In a motor's holding brake, two friction rings are squeezed between a sliding armature and a fixed plate. This part carries the rings and passes their torque to the shaft.

- Friction rings: 41.6 mm outside, 36.6 mm bore, 1 mm thick, one bonded to each face.
- Shaft hub: a square 19 mm across flats with 3 mm corner radii. The part must slide along it freely by a few tenths of a millimetre each time the brake works.
- Play in rotation on the hub: 0.8° at most.
- Torque: 1.74 N m.
- Three posts around it leave a circle of 42.2 mm free.
- Thickness available between the rings: 1 mm.
- The brake runs at up to 110 °C and may see condensation. A stuck disc would drag.
- 20,000 a year.

A flat disc with a square hole does the whole job, so it is stamped from 1 mm sheet. A compound die cuts rim and square in one stroke, which keeps them concentric and the disc in balance.

The square is 19.08 mm across flats. The 0.08 mm lets it slide, and costs 0.04 mm at 6.5 mm from the middle of each flat, or 0.7° of play in all. Its corner radii are 3.04 mm, so that the flats touch and the corners do not.

At 1.74 N m each of the four flats takes about 67 N near its end, which 1 mm of steel bears easily.

The rim is 41.6 mm, level with the friction rings, and stays 0.3 mm clear of the posts. Stainless steel 430 does not rust, and needs no plating that would fill the small clearance or weaken the bond. The hub is bare sintered steel, though, and in condensation its rust could still stick the disc. Before the brake is made, the hub needs a dry rust protection of its own on the square, at most 0.01 mm thick, which leaves 0.06 mm of the clearance. Its bore must stay bare: a coat there would tighten the light press fit on the shaft by up to 0.02 mm and could crack the sintered wall.

CAD program (CadQuery, mm):

```python
"""Disc carrier."""

import cadquery as cq

CARRIER_T = 1
DISC_D = 41.6
HUB_PLAY = 0.08
HUB_AF = 19
HUB_R = 3


def hub_square(play=0.0):
    """The hub's driving square, with a corner at the top."""
    return (
        cq.Workplane("XY")
        .rect(HUB_AF + play, HUB_AF + play)
        .extrude(CARRIER_T)
        .edges("|Z")
        .fillet(HUB_R + play / 2)
        .rotate((0, 0, 0), (0, 0, 1), 45)
    )


carrier = (
    cq.Workplane("XY")
    .circle(DISC_D / 2)
    .extrude(CARRIER_T)
    .cut(hub_square(HUB_PLAY))
)

result = carrier
```
